This is the lower half of a screened cable plug, and it carries everything inside. Heights are from its underside, depths from the switch panel it is clamped to.
The port stands 2.8 mm out of the panel. A connector nose of 31.4 x 5.2 mm lies at height 4.6; its flange, 33.8 x 6.6 and 1.9 thick, starts at depth 5.6. A wire organiser 30 wide spans depths 20 to 22.5. A hexagonal ferrule, 9.2 across flats, spans 39 to 48 at height 6.5, with a boot neck of 10.2 behind it. Two conductive silicone gaskets carry the screen to the base: one round the nose at depths 4.1 to 5.1, squeezed from 1.05 to 0.8 mm thick, and one round the ferrule at 39.2 to 41.2, squeezed from 0.95 to 0.7.
Two thumbscrews lie 25.5 mm either side of the middle, at heights 4.5 and 17.5. Each has a 2.8 tip, a 5 mm keeper, a 3.8 journal and an 8 mm collar, slides 11 mm, and presses with up to 450 N. A neighbouring plug, 9.3 high, passes under the high one. The cable pulls with 90 N. A screwed cover closes it from above; 100,000 a year.

The base must hold long parts in line, take 450 N at two points and screen. At this volume that means a zinc die casting, copper and nickel plated. Every seat opens upward, so the die pulls straight and the parts drop in.

The collars bear on flat seats 7 mm wide, backed by 3 mm walls. The notch through each wall is 4.2 mm wide, so it passes the 3.8 journal and stops the 5 mm keeper. The floor is 1.2 mm.

The high screw's block stands on the body's side with 13 mm free below it, which clears the neighbour. The front face is set back 3 mm behind a lip, so the lip meets the panel and the port has room.

A sill backs the connector's flange, and lugs hold the organiser sideways. Behind the ferrule a cross wall takes the cable's pull, and a key under its flat stops it turning. Three holes are tapped for the cover's screws.

CAD program (CadQuery, mm):

```python
"""Base."""

import cadquery as cq
from math import cos, hypot, radians, tan

END_X, BODY_X, REAR_X = 29.5, 20, 10  # half widths: over the screw blocks, the body, the cable exit
FACE_Y, BLOCK_Y, REAR_Y = 3, 24, 53  # recessed face, rear of the screw blocks, cable exit
SEAM_Z = 8
LID_Z = 9
TOWER_X, TOWER_Z = 18.2, 13  # inner face of the raised block, and its rise over the low one
FLOOR = 1.2
WALL = 1.7
SIDE = 1.4
RIB = 1.4
SEAT_Y, SEAT_W, THRUST_WALL = 24.2, 7, 3  # the square seats of the thumbscrews' collars, and the wall under them
LEDGE_X, LEDGE_R = 17.2, 4  # the cover's riser seats on this ledge, so that the seam runs unbroken round the board
BOSS_GAP = 0.1  # between the front screws' bosses, so that the seam closes first
LIP = 1.1
CORNER = 0.6
EDGE = 0.4
ROOT = 0.35
DRAFT_OUT, DRAFT_IN, DRAFT_SHUT = 1, 2, 3  # the last where the die's halves shut on each other
PLAY, FLOAT = 0.1, 0.2  # room a side: PLAY round what is held fast, FLOAT round the thumbscrews and between the castings
SCREW_D = 2.5
SCREW_HEAD_D = 4.7
SCREW_HEAD_H = 1.5
SCREW_SUNK, SCREW_SEAT, CLEAR_D, TAP_DRILL = 0.05, 2, 2.9, 2.05
TAP_DEPTH, DRILL_DEPTH = 4.8, 5.5
FRONT_SCREW_Y, EAR_X, EAR_Y, EAR_R, BOSS_R = 10.5, 12, 44.5, 3.5, 2.5
JACK_X = 25.5
JACK_Z = 4.5
JACK_D = 2.8
JOURNAL_D = 3.8
NOSE_Z = 4.6
NOSE_W = 31.6
NOSE_H = 5.2
NOSE_R = 1.5
NOSE_SLANT = 15
SHIELD_T = 0.4
FLANGE_Y = 5.6
FLANGE_SIZE = (33.8, 6.6)
BACK_Y = 7.5
SILL_Z = 3
BOARD_W = 30
BOARD_L = 12.5
COMB_L = 2.5
CABLE_D, CABLE_Z = 8.5, 6.5
FERRULE_Y, BRAID_CRIMP, JACKET_CRIMP = 39, (9.2, 8.4, 5), (8.9, 8.1, 4)  # each crimp: across flats, bore, length
RING_D = 8
POCKET_X, SADDLE_X, SADDLE_Y = 14.2, 7.6, 41.8  # the wall before the ferrule, and its gasket's seat
BOOT_NECK_D = 10.2
GROOVE_Y = 4
TOP_Z = TOWER_Z + LID_Z
TOWER_SEAM = TOWER_Z + SEAM_Z
BOSS_TOP = TOP_Z - SCREW_SEAT - BOSS_GAP
TOWER_LEAN = TOWER_Z * tan(radians(DRAFT_OUT))
BOARD_END = BACK_Y + BOARD_L
FERRULE_AF, FERRULE_L = BRAID_CRIMP[0], BRAID_CRIMP[2] + JACKET_CRIMP[2]
POCKET_Y, BULKHEAD_Y = FERRULE_Y - FLOAT, FERRULE_Y + FERRULE_L
FERRULE_LOW = CABLE_Z - FERRULE_AF / 2
NOSE_GAP, FERRULE_GAP = NOSE_Z - NOSE_H / 2 - FLOOR, FERRULE_LOW - FLOOR  # what the gaskets are squeezed to
ROOM_Y = (FLANGE_Y - PLAY, SEAT_Y - THRUST_WALL)  # inside the screw blocks
EARS = [(-EAR_X, EAR_Y), (EAR_X, EAR_Y)]
LOW_SCREW, HIGH_SCREW = (-BODY_X, FRONT_SCREW_Y), (BODY_X, FRONT_SCREW_Y)
LOW_JACK, HIGH_JACK = (-JACK_X, JACK_Z), (JACK_X, JACK_Z + TOWER_Z)
FLANK = (BODY_X - REAR_X) / (REAR_Y - BLOCK_Y)  # slope of the body's sides behind the screw blocks


def block(x0, x1, y0, y1, z0, z1):
    """A box between two x, two y and two z."""
    return cq.Workplane(origin=(x0, y0, z0)).box(x1 - x0, y1 - y0, z1 - z0, centered=False)


def patch(x0, x1, y0, y1, radius=0):
    """A rectangle between two x and two y, as a profile: a function that draws it, moved in by an inset."""
    def profile(inset):
        shape = (
            cq.Sketch()
            .push([((x0 + x1) / 2, (y0 + y1) / 2)])
            .rect(abs(x1 - x0) - 2 * inset, abs(y1 - y0) - 2 * inset)
            .reset()
        )
        return shape.vertices().fillet(radius - inset) if radius else shape
    return profile


def disc(at, radius):
    """A circle, as a profile."""
    return lambda inset: cq.Sketch().push([at]).circle(radius - inset).reset()


def drafted(profile, z0, z1, angle):
    """The profile at z0, drawn to z1. It narrows on the way by angle, or widens if that is negative."""
    inset = abs(z1 - z0) * tan(radians(angle))
    return (
        cq.Workplane()
        .placeSketch(
            profile(0).moved(cq.Location((0, 0, z0))),
            profile(inset).moved(cq.Location((0, 0, z1))),
        )
        .loft(ruled=True)
    )


def pocket(profile, z0, z1, angle):
    """A drafted hollow whose floor, at its narrow end, has round corners."""
    return drafted(profile, z0, z1, angle).faces("<Z").edges().fillet(ROOT)


def flank_x(y, inset):
    """Half the body's width at y, with its slanted sides moved in."""
    return BODY_X - inset * hypot(1, FLANK) - (y - BLOCK_Y) * FLANK


def flank_y(x, inset):
    """Where the slanted sides, moved in, are x from the middle."""
    return BLOCK_Y + (BODY_X - inset * hypot(1, FLANK) - x) / FLANK


def outline(inset):
    """The flat body seen from above, with the low screw block, two screw ears and round corners."""
    rear = flank_x(REAR_Y - inset, inset)
    points = [
        (-END_X + inset, inset),
        (BODY_X - inset, inset),
        (BODY_X - inset, flank_y(BODY_X - inset, inset)),
        (rear, REAR_Y - inset),
        (-rear, REAR_Y - inset),
        (-flank_x(BLOCK_Y - inset, inset), BLOCK_Y - inset),
        (-END_X + inset, BLOCK_Y - inset),
    ]
    return (
        cq.Sketch()
        .face(cq.Wire.makePolygon(points, close=True))
        .push(EARS)
        .circle(EAR_R - inset)
        .clean()
        .reset()
        .vertices(cq.selectors.BoxSelector((-END_X, BLOCK_Y + 1, -1), (END_X, REAR_Y - 1, 1)))
        .fillet(3 * CORNER + inset)
        .reset()
        .vertices(cq.selectors.NearestToPointSelector((-BODY_X, BLOCK_Y, 0)))
        .fillet(CORNER + inset)
        .reset()
        .vertices(">Y")
        .fillet(CORNER - inset)
        .reset()
        .vertices(cq.selectors.NearestToPointSelector((-END_X, BLOCK_Y, 0)))
        .fillet(CORNER - inset)
        .reset()
    )


def d_shape(grow=0):
    """The nose's keyed outline, wide side up, about its middle."""
    slant = radians(NOSE_SLANT)
    width = NOSE_W + NOSE_R / 2 + 2 * grow * (tan(slant) + 1 / cos(slant))
    return (
        cq.Sketch()
        .trapezoid(width, NOSE_H + 2 * grow, 90 - NOSE_SLANT, angle=180)
        .vertices()
        .fillet(NOSE_R + grow)
    )


def notch(x, z, width, y0, y1):
    """A round-bottomed notch that opens upward, for what is laid into the base."""
    lean = SEAM_Z * tan(radians(DRAFT_IN))
    return (
        cq.Workplane("XZ", origin=(x, y1, z))
        .circle(width / 2)
        .extrude(y1 - y0)
        .polyline([(-width / 2, 0), (width / 2, 0), (width / 2 + lean, SEAM_Z), (-width / 2 - lean, SEAM_Z)])
        .close()
        .extrude(y1 - y0)
    )


def cross_wall(half):
    """The wall before the ferrule, from the floor to the seam, with round roots."""
    lean = (SEAM_Z - FLOOR) * tan(radians(DRAFT_IN))
    front = POCKET_Y - RIB
    points = [
        (front - EDGE, FLOOR - PLAY),
        (POCKET_Y + EDGE, FLOOR - PLAY),
        (POCKET_Y + EDGE, FLOOR),
        (POCKET_Y, FLOOR),
        (POCKET_Y - lean, SEAM_Z),
        (front + lean, SEAM_Z),
        (front, FLOOR),
        (front - EDGE, FLOOR),
    ]
    section = (
        cq.Sketch()
        .face(cq.Wire.makePolygon(points, close=True))
        .vertices(cq.selectors.BoxSelector((front - PLAY, FLOOR - PLAY / 2, -1), (POCKET_Y + PLAY, FLOOR + PLAY, 1)))
        .fillet(ROOT)
    )
    return cq.Workplane("YZ").placeSketch(section).extrude(half, both=True)


def saddle():
    """The seat of the ferrule's gasket, from the floor to the seam."""
    corner = (FERRULE_AF / 2 + FERRULE_GAP) / cos(radians(30))
    hexagon = cq.Workplane("XZ", origin=(0, SADDLE_Y, CABLE_Z)).polygon(6, 2 * corner).extrude(SADDLE_Y)
    return (
        drafted(patch(-SADDLE_X, SADDLE_X, POCKET_Y - RIB / 2, SADDLE_Y), FLOOR, SEAM_Z, DRAFT_IN)
        .cut(hexagon)
        # open above the hexagon's corners
        .cut(drafted(patch(-corner, corner, 0, REAR_Y), CABLE_Z, SEAM_Z, -DRAFT_IN))
    )


def countersink(at):
    """The seat of a shell screw that enters from below."""
    rim = SCREW_SUNK + SCREW_HEAD_H - (SCREW_HEAD_D - SCREW_D) / 2
    top = SCREW_HEAD_D / 2 + rim
    return (
        cq.Workplane("XZ", origin=(*at, 0))
        .polyline([(0, 0), (top, 0), (CLEAR_D / 2, top - CLEAR_D / 2), (CLEAR_D / 2, SCREW_SEAT), (0, SCREW_SEAT)])
        .close()
        .revolve(360, (0, 0, 0), (0, 1, 0))
    )


def blind_thread(at, z):
    """A tapped hole, down from z, with the drill's run-out and point."""
    return (
        cq.Workplane("XZ", origin=(*at, z))
        .polyline([(0, 0), (SCREW_D / 2, 0), (SCREW_D / 2, -TAP_DEPTH), (TAP_DRILL / 2, -TAP_DEPTH),
                   (TAP_DRILL / 2, -DRILL_DEPTH), (0, -DRILL_DEPTH - 0.3 * TAP_DRILL)])
        .close()
        .revolve(360, (0, 0, 0), (0, 1, 0))
    )


def underpass():
    """The room under the raised block, where the neighbouring plug's low block lies."""
    return drafted(patch(BODY_X - PLAY, END_X + 4, -3, BLOCK_Y + 3), 0, TOWER_Z, DRAFT_SHUT)


def chamber(inset):
    """The floor of the room inside the base."""
    wall = WALL + inset
    left, right = -END_X + SIDE + inset, LEDGE_X - inset
    front, back = ROOM_Y[0] + inset, ROOM_Y[1] - inset
    rear = flank_x(REAR_Y - wall, wall)
    points = [
        (left, front),
        (right, front),
        (right, flank_y(right, wall)),
        (rear, REAR_Y - wall),
        (-rear, REAR_Y - wall),
        (-BODY_X + wall, flank_y(BODY_X - wall, wall)),
        (-BODY_X + wall, back),
        (left, back),
    ]
    return (
        cq.Sketch()
        .face(cq.Wire.makePolygon(points, close=True))
        .push([HIGH_SCREW])
        .circle(LEDGE_R + inset, mode="s")
        .reset()
        .push(EARS)
        .circle(BOSS_R + EDGE + inset, mode="s")
        .clean()
        .reset()
        .vertices(cq.selectors.BoxSelector((-END_X, BLOCK_Y - 1, -1), (END_X, REAR_Y, 1)))
        .fillet(CORNER - inset)
        .reset()
        .vertices(cq.selectors.BoxSelector((0, 0, -1), (END_X, BLOCK_Y - 1, 1)))
        .fillet(CORNER - inset)
        .reset()
        .vertices("<X")
        .fillet(CORNER - inset)
        .reset()
        .vertices(cq.selectors.NearestToPointSelector((-BODY_X + WALL, ROOM_Y[1], 0)))
        .fillet(CORNER + inset)
        .reset()
    )


def make_base():
    tower = (
        drafted(patch(TOWER_X, END_X, 0, BLOCK_Y), 0, TOWER_SEAM - FLOAT, DRAFT_OUT)
        .cut(drafted(patch(0, TOWER_X, -1, REAR_Y), 0, TOWER_SEAM, -DRAFT_SHUT))
        .cut(pocket(patch(TOWER_X + THRUST_WALL, END_X - SIDE, *ROOM_Y, CORNER), TOWER_Z + FLOOR, TOWER_SEAM, -DRAFT_IN))
        .cut(drafted(disc(HIGH_SCREW, BOSS_R + CORNER), BOSS_TOP, TOWER_SEAM, -DRAFT_IN))
        .union(drafted(disc(HIGH_SCREW, BOSS_R), BOSS_TOP, FLOOR, -DRAFT_IN))
        .cut(block(0, END_X + 1, -1, BLOCK_Y + 1, -1, FLOOR))
    )
    base = (
        drafted(outline, 0, SEAM_Z, DRAFT_OUT)
        .faces("<Z")
        .edges()
        .fillet(EDGE)
        .cut(pocket(chamber, FLOOR, SEAM_Z, -DRAFT_IN))
        .union(tower)
        .cut(underpass())
    )
    # The face stands back behind two lips, which bear on the switch's panel in one plane with the cover's front
    base = (
        base
        .union(drafted(patch(JACK_X - SEAT_W / 2, JACK_X + SEAT_W / 2, 0, FACE_Y), TOWER_Z, TOWER_Z + LIP, DRAFT_OUT))
        .cut(drafted(patch(-END_X - 1, BODY_X - LIP, -1, FACE_Y), LIP, TOWER_SEAM, -DRAFT_IN))
        .cut(drafted(patch(0, END_X + 1, -1, FACE_Y + 2 * TOWER_LEAN), TOWER_Z + LIP, TOWER_SEAM, -DRAFT_IN))
    )
    for x, z in (LOW_JACK, HIGH_JACK):  # the collars' seats
        base = base.union(block(x - SEAT_W / 2, x + SEAT_W / 2, SEAT_Y - RIB, SEAT_Y,
                                max(z - JACK_Z, EDGE), z - JACK_Z + SEAM_Z - FLOAT))
    # The sill behind the insulator, and the lugs beside the organiser
    base = base.union(drafted(patch(-FLANGE_SIZE[0] / 2, TOWER_X, BACK_Y + PLAY, BACK_Y + PLAY + RIB), FLOOR, SILL_Z, DRAFT_IN))
    for side in (1, -1):
        lug = patch(side * (BOARD_W / 2 + PLAY), side * (BODY_X - LIP), BOARD_END + EDGE, BOARD_END + COMB_L)
        base = base.union(drafted(lug, FLOOR, SILL_Z, DRAFT_IN))
    # The ferrule's seat and key, between the walls that take the cable's push and pull
    base = (
        base
        .union(cross_wall(POCKET_X))
        .union(saddle())
        .union(drafted(patch(-FERRULE_AF / 4, FERRULE_AF / 4, SADDLE_Y, BULKHEAD_Y + EDGE), FLOOR, FERRULE_LOW - PLAY, DRAFT_IN))
        .union(drafted(patch(-REAR_X - CORNER, REAR_X + CORNER, BULKHEAD_Y, BULKHEAD_Y + RIB), FLOOR, SEAM_Z, DRAFT_IN))
        .union(drafted(disc(LOW_SCREW, EAR_R - EDGE), FLOOR, SCREW_SEAT - BOSS_GAP, DRAFT_IN))
    )
    # Notches for the nose and its gasket, the thumbscrews, the cable and the boot
    nose_end = FLANGE_Y + SHIELD_T
    for room, y in ((PLAY, 0), (NOSE_GAP, GROOVE_Y)):
        nose = cq.Workplane("XZ", origin=(0, nose_end, NOSE_Z)).placeSketch(d_shape(room)).extrude(nose_end - y)
        opening = block(-NOSE_W / 2 - room, NOSE_W / 2 + room, y, nose_end,
                        NOSE_Z + NOSE_H / 2 - NOSE_R, NOSE_Z + SEAM_Z)
        base = base.cut(nose.union(opening))
    for x, z in (LOW_JACK, HIGH_JACK):
        base = (
            base
            .cut(notch(x, z, JACK_D + 2 * FLOAT, 0, FRONT_SCREW_Y))
            .cut(notch(x, z, JOURNAL_D + 2 * FLOAT, ROOM_Y[1] - EDGE, SEAT_Y))
        )
    base = (
        base
        .cut(notch(0, CABLE_Z, RING_D, POCKET_Y - RIB, POCKET_Y))
        .cut(notch(0, CABLE_Z, CABLE_D + PLAY, BULKHEAD_Y, BULKHEAD_Y + RIB))
        .cut(notch(0, CABLE_Z, BOOT_NECK_D, REAR_Y - WALL - ROOT, REAR_Y))
    )
    # Screw holes
    return (
        base
        .cut(countersink(LOW_SCREW))
        .cut(blind_thread(HIGH_SCREW, BOSS_TOP))
        .cut(cq.Workplane().pushPoints(EARS).circle(SCREW_D / 2).extrude(SEAM_Z, both=True))
    )


result = make_base()
```
